A wheel unit steers itself by walking round a fixed gear ring, and this is the pinion that does the walking.

The ring has 100 outer teeth of module 3, 20° pressure angle. The steering must turn five times slower than the pinion, at 180 mm between centres. The motor's shaft is 20 mm in diameter, with a parallel key 6 x 6 x 25, and runs 27.5 mm from its shoulder to its end. A washer and an M6 screw hold the pinion there. Measured from that shoulder, the ring's teeth reach from -1.5 to +28.5 mm.

Peak torque on the shaft is 108 N m, either way, with many reversals over the same few teeth. For service, motor and pinion drop out together through an 80 mm hole.

Ratio and centres settle the gear: 20 teeth of module 3, 60 mm on the pitch circle. It is 66 mm over the tips, so it passes the 80 mm hole with 7 mm all round.

The face is 28 mm wide. That keeps it inside the ring's 30 mm of teeth, and leaves it 0.5 mm longer than the shaft, so the washer clamps the pinion and not the shaft's end. At peak the teeth push with 108 N m / 30 mm = 3.6 kN, about 133 MPa at the root by the Lewis formula. The reversals make wear the greater worry, so I take 16MnCr5, hobbed and then case-hardened. The teeth are thinned by 0.2 mm for backlash.

The bore has a broached keyway 6 mm wide, its floor 12.8 mm from the axis. The key is the hardest-worked spot: 10.8 kN on 19 x 2.5 mm is about 230 MPa at peak.

The part in build123d (millimetres):

```python
"""Steering pinion."""

import math
from build123d import *

STEER_MODULE = 3
STEER_PINION_TEETH = 20
STEER_PINION_W = 28
STEER_SHAFT = 20


def polar(radius, angle):
    return radius * math.cos(math.radians(angle)), radius * math.sin(math.radians(angle))


def half_section(profile):
    """A turned profile as (radius, z), its chamfers cut."""
    corners = [Vector(d / 2, z) for d, z, _ in profile]
    points = []
    for k, (corner, (_, _, size)) in enumerate(zip(corners, profile)):
        sides = (corners[k - 1], corners[(k + 1) % len(corners)])
        points += [corner + (side - corner).normalized() * size for side in sides] if size else [corner]
    return [(p.X, p.Y) for p in points]


def turned(profile):
    """The sketch of a turned profile, to revolve about z."""
    with BuildSketch(Plane.XZ) as sketch:
        with BuildLine():
            Polyline(*half_section(profile), close=True)
        make_face()
    return sketch.sketch


def gear_outline(module, teeth, backlash=0.0, smooth=True):
    """20 degree involute teeth; one stands on +x."""
    pitch = module * teeth / 2
    base, root, tip = pitch * math.cos(math.radians(20)), pitch - 1.25 * module, pitch + module
    involute = lambda r: math.tan(a := math.acos(min(base / r, 1))) - a
    half = lambda r: math.degrees((math.pi * module / 2 - backlash) / (2 * pitch) + involute(pitch) - involute(r))
    if not smooth:
        flank = [(r, half(r)) for r in (root, (root + tip) / 2, tip)]
        return Face(Wire.make_polygon([polar(r, 360 * k / teeth + h) for k in range(teeth) for r, h in [(r, -h) for r, h in flank] + flank[::-1]]))
    corner = 0.25 * module  # the hob's tip rounds the root
    depth = 1.25 * module - corner
    land = math.pi * module / 4 + backlash / 2 - depth * math.tan(math.radians(20)) - corner / math.cos(math.radians(20))
    foot = []
    for angle in map(math.radians, (70, 62, 50, 35, 18, 0)):
        below = depth + corner * math.cos(angle)
        aside = below * math.tan(angle)
        foot.append((math.hypot(aside, pitch - below), 180 / teeth - math.degrees((land + corner * math.sin(angle) - aside) / pitch + math.atan2(aside, pitch - below))))
    flank = [foot[0], *[(r, half(r)) for r in (foot[0][0] + (tip - foot[0][0]) * k / 5 for k in range(1, 6))]]
    with BuildLine(mode=Mode.PRIVATE) as tooth:
        for side in (-1, 1):
            Spline(*[polar(r, side * h) for r, h in flank])
            Spline(*[polar(r, side * h) for r, h in foot])
        ThreePointArc(polar(tip, -flank[-1][1]), polar(tip, 0), polar(tip, flank[-1][1]))
        ThreePointArc(polar(root, foot[-1][1]), polar(root, 180 / teeth), polar(root, 360 / teeth - foot[-1][1]))
    return Face(Wire([edge.rotate(Axis.Z, 360 * k / teeth) for k in range(teeth) for edge in tooth.edges()]))


def pinion_profile(module, teeth, width, bore):
    return [(bore, 0, 0.5), (module * (teeth + 2), 0, 1), (module * (teeth + 2), width, 1), (bore, width, 0.5)]


def pinion(module, teeth, width, bore, backlash):
    with BuildPart() as gear:
        revolve(turned(pinion_profile(module, teeth, width, bore)))
        extrude(gear_outline(module, teeth, backlash), amount=width, dir=(0, 0, 1), mode=Mode.INTERSECT)
    return gear.part


STEER_PINION = (STEER_MODULE, STEER_PINION_TEETH, STEER_PINION_W, STEER_SHAFT, 0.2)
STEER_KEYWAY = (6, 12.8)  # DIN 6885: width, and floor from the axis

with BuildPart() as gear:
    add(pinion(*STEER_PINION))
    Box(STEER_KEYWAY[1], STEER_KEYWAY[0], STEER_PINION_W, align=(Align.MIN, Align.CENTER, Align.MIN), mode=Mode.SUBTRACT)

result = gear.part
```
